Background: a wrapper's boom sticks out level from a column and carries a turning arm. This part, one on each side, stiffens the boom's root from above.

Requirements, measured from the root plate's front face and the boom's top:
- The boom is a box 180 mm wide and 180 mm high with 5 mm side walls.
- The root plate reaches 405 mm above the boom. Its bolt rows lie 15 and 352 mm above the boom's top, and one more lies 322 mm below it.
- A drive 160 mm wide stands between the pair.
- A 5 mm cover, 170 mm wide, closes the gap between their upper edges over the last 775 mm.
- The hub's pad begins 1,395 mm out; stay clear of it.
- Root moment about 5.6 kNm, of which 1.7 kNm swings either way with each turn, for 4 million turns.
- 80 a year.

The boom alone would survive the moment. The trouble is where its pull enters the root plate: at the boom's top, next to the middle bolt row, so the top row would be loaded only by bending the plate. The gusset rises 329 mm at the root and brings the pull close to the top row. The matching push enters at the boom's underside, 180 mm below its top, which is 532 mm from the top row: 5.6 kNm over 532 mm is 10.5 kN on two bolts.

It is laser cut from 5 mm S235, the same thickness as the boom's wall, and stands directly on that wall. Force then runs straight from plate to plate, and the full 170 mm between the pair stays free for the drive.

The upper edge slopes at 14.5 degrees over 1,209 mm, so stiffness fades out gradually instead of ending in a step that would start a crack. The nose is left 16 mm high, since a feathered tip would burn away in welding.

The model, in OpenSCAD:

```openscad
// Gusset. The origin is the foot of its nose, on the boom's top; y runs toward the root plate, whose front face is at y = 1209.
// COLUMN_Y, BOOM_ROOT and GUSSET_Y are measured from the turning arm's axis.

$fn = 96;

COLUMN = 180;
COLUMN_Y = 1600;
ROOT_T = 15;
BOOM_ROOT = COLUMN_Y - COLUMN / 2 - ROOT_T;
GUSSET_T = 5;
GUSSET_Y = 286;
GUSSET_NOSE = 16;
GUSSET_SLOPE = 14.5;

function gusset_height(y) = GUSSET_NOSE + (y - GUSSET_Y) * tan(GUSSET_SLOPE);

module gusset() {
    rotate([90, 0, 90])
        linear_extrude(height = GUSSET_T, center = true)
            polygon([
                [0, 0],
                [BOOM_ROOT - GUSSET_Y, 0],
                [BOOM_ROOT - GUSSET_Y, gusset_height(BOOM_ROOT)],
                [0, GUSSET_NOSE]
            ]);
}

gusset();
```
